Hung from a mast that can rise 100 mm, this part stops a bad brake disc on a conveyor and then pushes it sideways into a lane. Positions are from the mast's axis at its foot, a 60 x 40 mm face with two M8 threads 16 mm upstream and downstream of the axis. The disc, 320 mm in diameter with a 24 mm thick ring, must stop with its centre 190 mm upstream, level with the axis across the line. It is then pushed towards the front, and only while the marking station, where a disc's centre stands 477 mm upstream, is empty. Lowered, the foot is 23 mm above the chains; raised, discs 75 mm high must pass. Sliding a 25 kg disc, with a pad pressing on its hat, takes about 110 N, and the drive can give 480 N in a jam. Yearly need: 15.

One flat plate does both jobs: a short arm across the line stops the disc, and a blade behind it pushes. I laser-cut it from 20 mm S235, mill the screw seats and zinc it. Lowered, it clears the chains by 3 mm and still meets the ring; raised, its underside is 103 mm up.

The arm's side is 30 mm upstream of the axis, where the disc's rim must stop. The blade's face is 168 mm behind the axis, 8 mm clear of the rim. The blade is 25 mm wide and runs to 490 mm upstream.

In a jam its root sees 480 × 160 / 2,083 mm³ = 37 MPa. The screws are the weak point: at 16 kN each, friction holds 2,400 N, but the worse one sees 480 × 190 / 32 + 240 = 3,090 N. A jam may therefore turn the plate by the play in its holes. Normal pushing gives 708 N.

CAD program (build123d, mm):

```python
"""Reject pusher. Raised, it lets good discs pass. Lowered, its short arm stops a bad one, and its blade pushes that into the lane."""

from build123d import *

CENTRE = [(0, 0)]
CUT = Mode.SUBTRACT
CLEAR = {3: 3.4, 4: 4.5, 5: 5.5, 6: 6.6, 8: 9, 10: 11, 12: 13.5}
COUNTERBORE = {5: 9.5, 6: 11, 8: 14.5, 10: 17.5, 12: 19.5}


def grid(us, vs):
    return [(u, v) for u in us for v in vs]


def plane_of(axis, a, b):
    return {"Z": Plane.XY.offset(min(a, b)), "X": Plane.YZ.offset(min(a, b)), "Y": Plane.XZ.offset(-max(a, b))}[axis]


def slab(outline, a, b, axis="Z", r=0, mode=Mode.ADD):
    """Extrudes an outline, with corners of radius r."""
    plane = plane_of(axis, a, b)
    with BuildSketch(plane) as sketch:
        Polygon(*outline, align=None)
        if r:
            fillet(sketch.vertices(), r)
    extrude(sketch.sketch, abs(b - a), dir=plane.z_dir, mode=mode)


def boss(d, a, b, points=CENTRE, axis="Z", mode=Mode.ADD):
    with BuildSketch(plane_of(axis, a, b)) as sketch:
        with Locations(*points):
            Circle(d / 2)
    extrude(sketch.sketch, abs(b - a), mode=mode)


def drill(d, a, b, points=CENTRE, axis="Z"):
    boss(d, a, b, points, axis, CUT)


def counterbore(d, a, seat, b, points=CENTRE, axis="Z"):
    """A hole from a to b for a screw whose head bears at seat."""
    drill(CLEAR[d], a, b, points, axis)
    drill(COUNTERBORE[d], a, seat, points, axis)


DISC_D = 320
MAST = (60, 40)
MAST_HOLES = grid((-16, 16), [0])
PUSHER_T = 20
BLADE_Y, BLADE_W, BLADE_REACH = DISC_D / 2 + 8, 25, 490

half, back = MAST[0] / 2, BLADE_Y + BLADE_W
with BuildPart() as part:
    slab([(-half, -50), (half, -50), (half, back), (-BLADE_REACH, back), (-BLADE_REACH, BLADE_Y), (-half, BLADE_Y)], -PUSHER_T, 0, r=8)
    counterbore(8, -PUSHER_T, 9 - PUSHER_T, 0, MAST_HOLES)

result = part.part
```
